All electrical connections of a floor-standing robot arm enter through one removable panel at the back of its column, which has to keep out dust and splashes to IP54. The column offers a flat machined rim 144 mm wide and 248 mm high round an opening of 104 × 204 mm that starts 22 mm above the rim's lower edge. The panel carries two plug sockets (cut-out 35 × 66 mm, flange 43 × 93 mm, four M4 screws on 32 × 83 mm, and a locking lever that needs 9 mm on one side), a battery case (body 60 mm square, flange 68 mm wide and 80 mm high, two M4 screws 70 mm apart, one above the other) and a fuse holder with an M12 neck; plugs are pulled by hand, and 1,500 panels are made a year.

Everything here is flat, so I cut it by laser from 3 mm DC01 sheet and paint it. The outline is 142 × 244 mm and overlaps the opening by 19 mm at the sides, room for a gasket and its screws.

The two sockets stand side by side at the bottom, 54 mm between centres. That leaves 11 mm between their flanges, so the levers go on the outer sides. The battery case sits above them in a 61 mm square window, moved 18 mm off centre to make room for the fuse holder's 12.5 mm hole at its upper corner.

Sockets and battery case screw into M4 threads cut in the sheet itself. At 3 mm these have about four turns, enough for small flanges, and only the fuse holder needs a nut. Ten 5.5 mm holes round the edge, at most 76 mm apart, press the gasket.

The part in CadQuery (millimetres):

```python
"""Connector panel, drawn where it stands on the robot: x and y from the column's axis, z up from the floor.
The rim's face is at x = -150 and its lower edge at z = 36; the panel's outside looks to -X."""

import cadquery as cq

GASKET = 0.8
CLEARANCE = {5: 5.5}


def grid(firsts, seconds):
    return tuple((a, b) for a in firsts for b in seconds)


PANEL_SEAT, PANEL_HALF, PANEL_TOP, PANEL_SHEET = -150, 72, 286, 3
PANEL_X = PANEL_SEAT - GASKET
PANEL_BOTTOM = 38
PANEL_WIDTH = 2 * (PANEL_HALF - 1)
PANEL_HEIGHT = PANEL_TOP - 4 - PANEL_BOTTOM
PANEL_SOCKETS = ((-27, 106), (27, 106))
PANEL_CUTOUT = (35, 66)
SOCKET_HOLES = grid((-16, 16), (-41.5, 41.5))
BATTERY_AT = (-18, 194)
BATTERY_BOX = 60
FUSE_AT = (30, 240)
FUSE_THREAD = (12, 1)
PANEL_ROWS = (48, 122, 198, 272)  # the lowest and the highest row have a middle screw
PANEL_BOLTS = grid((-62, 62), PANEL_ROWS) + grid((0,), (PANEL_ROWS[0], PANEL_ROWS[-1]))
SOCKET_BOLTS = tuple((y + dy, z + dz) for y, z in PANEL_SOCKETS for dy, dz in SOCKET_HOLES)
BATTERY_BOLTS = tuple((BATTERY_AT[0], BATTERY_AT[1] + dz) for dz in (BATTERY_BOX / 2 + 5, -BATTERY_BOX / 2 - 5))
THREAD = 4


def plate(points, width, height, radius):
    """Rounded rectangles of the sheet's thickness, centred on (y, z) points."""
    return (
        cq.Workplane("YZ", origin=(PANEL_X, 0, 0))
        .pushPoints(points)
        .rect(width, height)
        .extrude(-PANEL_SHEET)
        .edges("|X")
        .fillet(radius)
    )


panel = plate([(0, PANEL_BOTTOM + PANEL_HEIGHT / 2)], PANEL_WIDTH, PANEL_HEIGHT, 5)
socket_windows = plate(PANEL_SOCKETS, *PANEL_CUTOUT, 2)
battery_window = plate([BATTERY_AT], BATTERY_BOX + 1, BATTERY_BOX + 1, 6)

holes = (
    cq.Workplane("YZ", origin=(PANEL_X, 0, 0))
    .pushPoints([FUSE_AT])
    .circle(FUSE_THREAD[0] / 2 + 0.25)
    .pushPoints(PANEL_BOLTS)
    .circle(CLEARANCE[5] / 2)
    .pushPoints(SOCKET_BOLTS + BATTERY_BOLTS)
    .circle(THREAD / 2)
    .extrude(-PANEL_SHEET)
)

result = panel.cut(socket_windows).cut(battery_window).cut(holes)
```
